The rod for an oil cylinder that only pulls. Measure along the cylinder from its fixed pivot. The bore's floor is at 116 mm and its far end at 458. The rod's outer end, where an eye's lock nut bears, travels between 541 and 811 mm.

The piston is 44 mm long and takes the rod 4 mm deep in a 40.1 mm pocket. An M20 screw reaches 31 mm into the rod there, and a 26 x 3 O-ring in a groove 34 mm across seals on the rod's end face. At the outer end an M20 stud goes in 34 mm. Bronze guide, seals and scraper are bought for a 40 f7 rod and get pushed over its end.

It pulls up to 70 kN in service, 86 kN at relief. Outside there's water and stone dust. 500 a year.

The rod needs a hard, smooth skin for the seals and a core that can be tapped. Induction hardened shaft bar has both. It is sawn, faced, tapped M20 x 36 at both ends and ground centreless.

Hard chrome keeps grit and rust from the surface, and its thickness has to be allowed for. I grind to 39.92 mm and plate 0.02 mm on each side, which ends at 39.96, inside 40 f7.

The length is 374 mm. With the rod in, the piston stops 541 − 374 − 40 = 127 mm from the pivot, 11 mm above the floor. Pulled out, it ends at 441, 17 mm short of the far end.

Each end is tapered by 2 mm all round at 30°, so seal lips slide on uncut. The end face is still 35.9 mm across and covers the O-ring's groove. Round the thread 937 mm² remain, which see 92 MPa at 86 kN.

The model, in CadQuery:

```python
"""Piston rod. z runs from its end in the piston, not from the cylinder's fixed pivot, out toward the eye."""

import math
import cadquery as cq

THREAD_D, THREAD_LONG = 20, 36
PITCH = 2.5
TAP_DRILL = 17.5
POINT = 0.3  # a 118 degree drill point's height, in diameters
SEAL_LEAD = 2, 30  # radial height and angle of a lead-in that a seal passes
LEAD_LONG = SEAL_LEAD[0] / math.tan(math.radians(SEAL_LEAD[1]))

ROD_D = 40
ROD_LONG = 374
CHROME, ROD_UNDER = 0.02, 0.04  # plated, the rod is 40 f7 (ISO 286), as its guide and seals ask
ROD_GROUND = ROD_D - ROD_UNDER - 2 * CHROME

# A blind thread runs on by the tap's lead.
tapped = THREAD_LONG + 1.25 * PITCH
drilled = THREAD_LONG + 3 * PITCH

rod = (
    cq.Workplane("XZ")
    .polyline([
        (0, 0),
        (ROD_GROUND / 2 - SEAL_LEAD[0], 0),
        (ROD_GROUND / 2, LEAD_LONG),
        (ROD_GROUND / 2, ROD_LONG - LEAD_LONG),
        (ROD_GROUND / 2 - SEAL_LEAD[0], ROD_LONG),
        (0, ROD_LONG),
    ])
    .close()
    .revolve(360, (0, 0), (0, 1))
)

piston_screw = (
    cq.Workplane("XZ")
    .polyline([
        (0, 0),
        (THREAD_D / 2, 0),
        (THREAD_D / 2, tapped),
        (TAP_DRILL / 2, tapped),
        (TAP_DRILL / 2, drilled),
        (0, drilled + POINT * TAP_DRILL),
    ])
    .close()
    .revolve(360, (0, 0), (0, 1))
)
eye_stud = piston_screw.mirror("XY").translate((0, 0, ROD_LONG))

result = rod.cut(piston_screw).cut(eye_stud)
```
